Design the slider that carries one crossarm of a crane-hung sheet lifter along its main beam. The beam is a galvanised 80 mm square tube with 8 mm corner radii. The crossarm, a 50 mm square steel tube, hangs below it at right angles. It pulls down with up to 2.02 kN, acting 60 mm along the beam from the crossarm's centre. An operator moves the slider by hand and locks it with a bought knob, whose M10 stud is 20 mm long and presses on the middle of the beam's front face. The stud runs in a DIN 929 weld nut, 8 mm high, whose collar needs a 12.5 mm hole. Yearly need: 800.

A sawn length of 90 x 90 x 4 mm tube does the whole job, once it is free of its inside weld bead. Its 82 mm inside leaves 1 mm a side on the beam, enough for two zinc coats and easy sliding by hand. The bead in ordinary welded tube can stand more than that 1 mm high, and would scrape the beam's zinc or jam. So the bead is ground flush in each sawn length, before welding and galvanising. At 100 mm long, a hand grinder reaches all of it from the two open ends. The model below draws the inside smooth, as the grinding leaves it. S235 lets the crossarm be welded straight to its underside.

The length comes from the offset load. 2.02 kN at 60 mm is 121 Nm, which the sleeve takes at its two ends. At 100 mm long, the loaded end bears with about 2.2 kN and the other with about 0.2 kN. A shorter sleeve would raise both forces and tilt further within its play.

Apart from the bead, the only machining is a 12.5 mm hole in the middle of the front wall for the weld nut's collar. The stud crosses up to 2 mm of play, the 4 mm wall and the nut, and about 7 mm remains outside for tightening. Tightened, the knob pulls the far wall against the beam and takes out the play in that direction.

The model, in OpenSCAD:

```openscad
// Beam sleeve.

$fn = 96;

WALL = 4;
CORNER = 8;
BEAM_SLEEVE = 90;
BEAM_SLEEVE_LENGTH = 100;
WELD_HOLE = 12.5;  // M10 weld nut
eps = 0.01;

module rounded_square(size, corner) {
    offset(r = corner)
        square(size - 2 * corner, center = true);
}

module square_tube(size, length, corner = CORNER) {
    linear_extrude(height = length)
        difference() {
            rounded_square(size, corner);
            rounded_square(size - 2 * WALL, corner - WALL);
        }
}

difference() {
    translate([-BEAM_SLEEVE_LENGTH / 2, 0, 0])
        rotate([90, 0, 90])
            square_tube(BEAM_SLEEVE, BEAM_SLEEVE_LENGTH);  // its inside weld bead is ground flush before welding and galvanising
    translate([0, -BEAM_SLEEVE / 2 - eps, 0])
        rotate([-90, 0, 0])
            cylinder(d = WELD_HOLE, h = WALL + 2 * eps);
}
```
